Close the left side of the bulkhead between a petrol engine bay and a cargo hold, so that a fire stays in front. 20 a year.

Positions are from the centre line and the ground. The bulkhead frame is already welded when your part goes on its front face. The pod's skin is 1.8 thick; its outside is 428 out at height 960 and runs from 478 to 1,383. A middle sheet covers everything out to 174 and goes on after yours.

Three 25 mm tubes stand forward from the frame at 190 out, heights 1,290, 1,240 and 880. The one at 1,240 leans down at 39 degrees, so its foot is 32 high. A 5 mm plate stands forward at 175 to 180 out, heights 610 to 840.

The frame has M4 threads at 162 out, heights 538, 790 and 1,330, and near the skin at about (361, 745), (395, 945) and (355, 1,174). Grommets for 25 mm holes sit at (260, 930), (235, 1,130) and (245, 1,060). Gaps are filled with fire sealant.

The tubes and the plate are welded on before this sheet arrives, so it cannot be threaded over them. It has to slide in from the side. Each obstacle therefore gets a slot that is open toward the centre line: 40 high for the tubes, and 242 high for the plate, which leaves 6 mm round it.

I use 304 stainless, 0.4 mm thick. Aluminium would melt in a petrol fire, and the sheet carries no load, so it can be thin. A laser cuts it in one go, slots and holes included, and it stays bare.

The inner edge stands at 150, so the middle sheet laps it by 24 mm and the upper and lower screws at 162 clamp both; the one between them falls in the plate's slot. The outer edge stops about 1 mm short of the skin. Screw holes are 4.5 mm for M4, which takes up small errors in the welded frame. The three cable holes are 25 mm.

The part in build123d (millimetres):

```python
"""Firewall left. It slides in from the side, with a slot for each bearer and for the gusset."""

import math
from bisect import bisect
from functools import cache
from build123d import *

POD = [  # x, half width, belly, top, height of the widest line
    (-2120, 86, 834, 986, 906), (-1950, 124, 772, 1049, 868), (-1750, 186, 664, 1122, 822),
    (-1550, 257, 540, 1188, 778), (-1350, 324, 448, 1244, 746), (-1100, 386, 410, 1299, 739),
    (-850, 424, 423, 1342, 772), (-600, 440, 446, 1369, 842), (-300, 432, 473, 1382, 944),
    (0, 390, 512, 1383, 1041), (200, 332, 572, 1369, 1090), (380, 246, 695, 1333, 1118),
    (500, 168, 850, 1287, 1127), (580, 102, 1020, 1240, 1130)]
POD_FULLNESS = 0.2
WALL = 1.8
COVER_WALL = 1.8
BOND = 0.13
FRAME_T = 4
PLATE_T = 5
NECK_T = 10
ENGINE_FRAME_X = 181
FRONT_FRAME_X = -255
REAR_FRAME_X = -1160
NECK_FRAME_X = -2004
FIREWALL_X, FIREWALL_T = FRONT_FRAME_X + FRAME_T, 0.4
PLATE_Y = 170  # inner faces of the hang plates, which stand behind the frame; the gussets in front begin PLATE_T further out
POST_Y = PLATE_Y + PLATE_T / 2
LONGERON_AT = (322, 670)
GEAR_POST = (100, 30, 2.5, 675)  # carries legs and engine up to the hang plates: depth, width, wall, length
GEAR_POST_Y = PLATE_Y + PLATE_T + GEAR_POST[1] / 2
STRUTS = {  # the left one's ends
    "upper bearer": ((FIREWALL_X, GEAR_POST_Y, 1290), (ENGINE_FRAME_X, 175, 1275)),
    "diagonal bearer": ((FIREWALL_X, GEAR_POST_Y, 1240), (ENGINE_FRAME_X, 240, 895)),
    "lower bearer": ((FIREWALL_X, GEAR_POST_Y, 880), (ENGINE_FRAME_X, 228, 835)),
    "upper stay": ((NECK_FRAME_X + NECK_T, 48, 964), (REAR_FRAME_X, POST_Y, 1130)),
    "lower stay": ((NECK_FRAME_X + NECK_T, 55, 861), (REAR_FRAME_X, *LONGERON_AT))}
CROSS_BAR_Z = 790
FIREWALL_LAP, FIREWALL_TURNS = (150, 174), (-28, -2, 30)  # the middle sheet laps over the side sheets; the screws of their rims
GROMMETS, GROMMET_D = [(260, 930), (235, 1130), (-235, 1130), (245, 1060)], 25  # starter, engine loom, fuel, brakes


def cos(degrees):
    return math.cos(math.radians(degrees))


def sin(degrees):
    return math.sin(math.radians(degrees))


def solve(function, low, high):
    """Where the function passes through zero between low and high."""
    rising = function(high) > function(low)
    for _ in range(40):
        middle = (low + high) / 2
        low, high = (low, middle) if (function(middle) > 0) == rising else (middle, high)
    return low


def row(rows, x):
    """The sizes at x, on smooth curves through the rows."""
    def slope(k, i):
        near = [rows[j] for j in (k - 1, k + 1) if 0 <= j < len(rows)]
        rates = [(r[i] - rows[k][i]) / (r[0] - rows[k][0]) for r in near]
        weights = [1 / abs(r[0] - rows[k][0]) for r in near]
        return 0 if 0 in rates else sum(r * w for r, w in zip(rates, weights)) / sum(weights)

    k = min(max(bisect([r[0] for r in rows], x) - 1, 0), len(rows) - 2)
    a, b = rows[k], rows[k + 1]
    step = b[0] - a[0]
    t = (x - a[0]) / step
    return [a[i] + t * t * (3 - 2 * t) * (b[i] - a[i]) + step * t * (1 - t) * ((1 - t) * slope(k, i) - t * slope(k + 1, i))
            for i in range(1, len(a))]


@cache
def pod_row(x):
    return row(POD, x)


def pod(x, turn):
    """A point of the pod's egg-shaped section: turn 0 on the left side's widest line, 90 on top."""
    half, belly, top, widest = pod_row(x)
    full = 1 + POD_FULLNESS * (cos(turn) * sin(turn)) ** 2
    rise = sin(turn) * full
    return Vector(x, half * cos(turn) * full, widest + (top - belly) / 2 * rise + ((top + belly) / 2 - widest) * rise ** 2)


def normal(form, a, turn):
    """The outward normal of a surface."""
    way = (form(a + 0.5, turn) - form(a - 0.5, turn)).cross(form(a, turn + 0.01) - form(a, turn - 0.01)).normalized()
    return way if way.dot(form(a, turn) - form(a, turn + 180)) > 0 else -way


def inset(form, a, turn, depth, way=None):
    """The point that lies depth under a surface, within the same section."""
    out = normal(form, a, turn)
    if way is None:
        square = (form(a, 0) - form(a, 90)).cross(form(a, 180) - form(a, 90)).normalized()
        way = out - square * out.dot(square)
    return form(a, turn) - way * (depth / way.dot(out))


def pod_top(x, y, depth=0):
    return inset(pod, x, solve(lambda t: inset(pod, x, t, depth).Y - y, 0, 90), depth).Z


def pod_belly(x, y, depth=0):
    return inset(pod, x, solve(lambda t: inset(pod, x, t, depth).Y - y, -90, 0), depth).Z


def arcs_through(points):
    """A face bounded by arcs through an even number of points."""
    ring = [*points, points[0]]
    return Face(Wire([Edge.make_three_point_arc(*ring[k:k + 3]) for k in range(0, len(points), 2)]))


def both_sides(points):
    return [*points, *[(-p[0], *p[1:]) for p in points[::-1] if p[0]]]


def holes(points, diameter):
    """Round holes in the sketch that is being drawn."""
    with Locations(*points):
        Circle(diameter / 2, mode=Mode.SUBTRACT)


def section(form, a, thickness, depth, turns):
    """Points round a plate that stands from a to a + thickness, one glue line inside a skin."""
    square = (form(a, 0) - form(a, 90)).cross(form(a, 180) - form(a, 90)).normalized()
    middle = a + thickness / 2
    return [inset(form, middle, t, depth + BOND + abs(normal(form, middle, t).dot(square)) * thickness / 2) for t in turns]


def pod_face(x, thickness, depth=COVER_WALL):
    return arcs_through([(p.Y, p.Z) for p in section(pod, x, thickness, depth, range(0, 360, 5 if depth < 10 else 15))])


def firewall_screws():
    """The left ones: in the lap of the two sheets, and round the side sheet's rim."""
    y, edge = sum(FIREWALL_LAP) / 2, 32
    return ([(y, z) for z in (pod_belly(FIREWALL_X, y, edge), CROSS_BAR_Z, pod_top(FIREWALL_X, y, edge))],
            [tuple(inset(pod, FIREWALL_X, turn, edge))[1:] for turn in FIREWALL_TURNS])


GUSSET_FOOT = (610, 840)
hand = 1

with BuildPart() as part:
    with BuildSketch():
        add(pod_face(FIREWALL_X, 0, WALL + 1))
        split(bisect_by=Plane((hand * FIREWALL_LAP[0], 0, 0), z_dir=(hand, 0, 0)))
        with Locations([(hand * FIREWALL_LAP[0], ends[0][2]) for name, ends in STRUTS.items() if "bearer" in name]):
            SlotCenterToCenter(2 * (GEAR_POST_Y - FIREWALL_LAP[0]), 40, mode=Mode.SUBTRACT)
        with Locations((hand * FIREWALL_LAP[0], sum(GUSSET_FOOT) / 2)):
            RectangleRounded(2 * (PLATE_Y + 2 * PLATE_T + 6 - FIREWALL_LAP[0]), GUSSET_FOOT[1] - GUSSET_FOOT[0] + 12, 4, mode=Mode.SUBTRACT)
        holes(both_sides(sum(firewall_screws(), [])), 4.5)
        holes(GROMMETS, GROMMET_D)
    extrude(amount=FIREWALL_T)

result = part.part
```
